The front of a fire robot's deck ends in a thin, free edge that meets rubble first. It needs stiffening.

Neighbours, in the hull's frame (x forward, z up, mm):
- The nose is 3 mm stainless sheet. Its top face falls forward by 11.2°, from (611, 626) to (838, 581).
- Measured down that slope from its upper end, the free edge runs through (114, y ±543) and (231, y ±220). Between the last two it is straight.
- The side skirts' inner faces are at y ±543.
- A radar looks forward from x 755 through an opening up to z 521, at y ±44. Its view must stay clear to 5° above the hull's x axis.

It sees flame, water and knocks at walking pace. Sixty are needed a year, painted to match the deck.

A strip on edge under the sheet turns the weak rim into an angle section, which resists knocks far better than 3 mm sheet alone. It is cut from 2 mm stainless 304, so it welds to the deck and grows with it in the heat.

One strip follows the whole edge: 440 mm across the front and about 344 mm back along each side to the skirts. Two bends of 20° with a 2 mm inside radius give that shape, so the blank is a plain rectangle.

The depth is 46 mm, square to the sloping sheet. The lower edge then lies at about x 828, z 533. Seen from the top of the radar's opening, that is 12 mm up in 73 mm, or 9°, so the 5° view stays clear.

The part in build123d (millimetres):

```python
"""Nose lip."""

import math
from build123d import *

THIN = 1.5
SKIN = 2
PLATE = 3
THICK = 6
BEND_R = {THIN: 2, SKIN: 2, PLATE: 4, THICK: 12}
DECK = 685
SKIRT_Y = 545
DECK_LINE = [(-759, 591), (-759, DECK), (586, DECK), (611, 626), (838, 581)]
NOSE_CORNER, NOSE_Y, NOSE_LIP = 723, 220, 46


def toward(p, length, angle):
    return p[0] + length * math.cos(math.radians(angle)), p[1] + length * math.sin(math.radians(angle))


def heading(a, b):
    return math.degrees(math.atan2(b[1] - a[1], b[0] - a[0]))


def turns(line):
    """Degrees by which a line turns to the left at each of its points."""
    return [0, *((heading(b, c) - heading(a, b) + 180) % 360 - 180 for a, b, c in zip(line, line[1:], line[2:])), 0]


def inside(line, t):
    """The line moved by t to its right."""
    ways = [heading(line[0], line[1]), *(heading(a, b) for a, b in zip(line, line[1:]))]
    return [toward(p, t / math.cos(math.radians(turn / 2)), way + turn / 2 - 90) for p, way, turn in zip(line, ways, turns(line))]


def bent(line, t, inner=False):
    """Corners, with their bend radii, of the outer or inner face of a sheet that lies to the right of the line."""
    return [(*p, turn and BEND_R[t] + t * ((turn > 0) == inner)) for p, turn in zip(inside(line, t) if inner else line, turns(line))]


def outline(corners):
    """A polygon; a third number rounds that corner."""
    with BuildSketch() as sketch:
        Polygon(*(c[:2] for c in corners), align=None)
        for r in sorted({c[2] for c in corners if len(c) > 2 and c[2]}):
            fillet([v for v in sketch.vertices() if any(c[2:] == (r,) and math.dist(c[:2], (v.X, v.Y)) < 1e-4 for c in corners)], r)
    return sketch.sketch


def folded(line, t):
    """Section of a sheet that is folded along the line and lies to its right."""
    return outline(bent(line, t) + bent(line, t, inner=True)[::-1])


def on_slope(a, b):
    """The plane of the stretch a to b of a side view: its x runs along the stretch, its y is the hull's."""
    way = math.radians(heading(a, b))
    return Plane((a[0], 0, a[1]), x_dir=(math.cos(way), 0, math.sin(way)), z_dir=(-math.sin(way), 0, math.cos(way)))


NOSE_L = math.dist(*DECK_LINE[3:])
NOSE = [(NOSE_L * (NOSE_CORNER - DECK_LINE[3][0]) / (DECK_LINE[4][0] - DECK_LINE[3][0]), SKIRT_Y - SKIN), (NOSE_L, NOSE_Y)]  # seen from above, left half

with BuildPart() as lip:
    extrude(on_slope(*DECK_LINE[3:]).offset(-PLATE) * folded(NOSE + [(x, -y) for x, y in NOSE[::-1]], SKIN), -NOSE_LIP)

result = lip.part
```
